- Gives an oil-filled pole transformer a flat, upright face in front of its cooling fins, for a stick-on fleet number of 110 x 40 mm.
- Datum: the plane of the fin tips and the level of the fins' tops. A mild steel rod, 8 mm thick, runs across the tips. Its axis lies 4 mm in front of them and 2 mm below the tops. The tab is carried here, at mid-length.
- The fins are 1.2 mm sheet, hold oil and flex as it swells. Nothing more may be fixed to them or press on them.
- Leave at least 20 mm between the back of the face and the fin tips, for air.
- The unit's size limit leaves 159 mm in front of the tips.
- It carries only the label. It lives outdoors, beside oil at up to 100 °C. The tank is painted.
- 300 a year.

The label needs a flat face, and the rod is the only thing here that may carry it. One bent strip does both jobs. I cut it by laser from 3 mm S235, which welds to the rod and takes the tank's paint, and 300 a year need no tool beyond the brake.

The upper leg lies on the rod's crest. Its rear edge passes the rod's axis by 2 mm, which leaves an edge to weld along and still stops 2 mm short of the thin fins.

The leg reaches 24 mm overall. That puts the back of the face 23 mm in front of the fin tips. The leg closes this gap at the top, so the air behind the face leaves past the tab's ends and back between the fins, under the rod.

The face is 120 mm wide and drops 50 mm overall. The bend's 6 mm outer radius takes the top of that, and 44 mm stays flat for the 40 mm label.

The model, in build123d:

```python
"""Fin tab. Z is up and -Y points away from the fins. The origin is mid-width on the lower rear edge of the upper leg: 2 mm in front of the
fin tips and 2 mm above the fins' tops."""

from build123d import *

TAB_W = 120
TAB_REACH = 24
TAB_DROP = 50
TAB_T = 3


def folded(points, t, plane=Plane.XY, radius=None):
    """The section of a sheet that is folded along a centre line; the inner radius is one thickness unless given."""
    radius, line = radius or t, [Vector(p) for p in points]
    ways = [(b - a).normalized() for a, b in zip(line, line[1:])]
    sides = [Vector(-w.Y, w.X) for w in ways]
    mitres = [sides[0], *((a + b) / (1 + a.dot(b)) for a, b in zip(sides, sides[1:])), sides[-1]]
    left, right = ([p + m * (s * t / 2) for p, m in zip(line, mitres)] for s in (1, -1))
    with BuildSketch(plane) as section:
        Polygon(*right, *left[::-1], align=None)
        for k in range(1, len(line) - 1):
            inner, outer = (left[k], right[k]) if ways[k - 1].cross(ways[k]).Z > 0 else (right[k], left[k])
            fillet(section.vertices().sort_by_distance(inner)[0], radius)
            fillet(section.vertices().sort_by_distance(outer)[0], radius + t)
    return section.sketch


y, z = TAB_T / 2 - TAB_REACH, TAB_T / 2
with BuildPart() as tab:
    extrude(folded([(0, z), (y, z), (y, TAB_T - TAB_DROP)], TAB_T, Plane.YZ), TAB_W / 2, both=True)

result = tab.part
```
